Levelling casters carry a bar counter of 270 kg, and this plate joins one of them to a corner of the steel frame. Dimensions are from the caster's centre.
- Caster: top plate 90 × 90 mm and 7 mm thick, with four holes for M8 on a 70 mm square.
- Frame: one 38.1 mm square tube runs over the centre. A second crosses its end, covering the strip from 20 to 58 mm on the outer side, so two of the screws lie under it.
- Casters are changed from below, with the frame complete.
- Load: up to 1.8 kN, when the counter rocks on two feet and someone leans on it.
- The floor below is often wet.
- Four per counter, 240 a year.

Nuts can't be reached, because a tube sits right above two of the screws. So the plate itself is threaded, and M8 × 16 screws pass the caster's 7 mm and enter 9 mm. At 9.53 mm thick the plate gives the thread more than one diameter, and the screw ends stay below the tube.

It is laser-cut S235, the same as the frame it is welded to, tapped afterwards and tumbled to take off the edges. Bare, it would rust over the wet floor, so it is painted together with the frame after welding, with plugs in the four threads to keep the paint out.

At 100 × 100 mm it shows 5 mm round the caster. It also leaves 31 mm on each side of the centre tube and stops 8 mm short of the outer tube's far face, so there is a ledge for a fillet weld everywhere. The corners have a 5 mm radius. The hole pattern is square and central, so the plate fits any corner either way up.

CAD program (CadQuery, mm):

```python
"""Caster plate."""

import cadquery as cq


def corners(x, y):
    return [(x, y), (-x, y), (-x, -y), (x, -y)]


CASTER_SCREWS = corners(35, 35)
CASTER_PLATE = 100
CASTER_PLATE_T = 9.53


result = (
    cq.Workplane("XY")
    .rect(CASTER_PLATE, CASTER_PLATE)
    .extrude(CASTER_PLATE_T)
    .edges("|Z")
    .fillet(5)
    .faces(">Z")
    .workplane(origin=(0, 0, CASTER_PLATE_T))
    .pushPoints(CASTER_SCREWS)
    .hole(8)
)
```
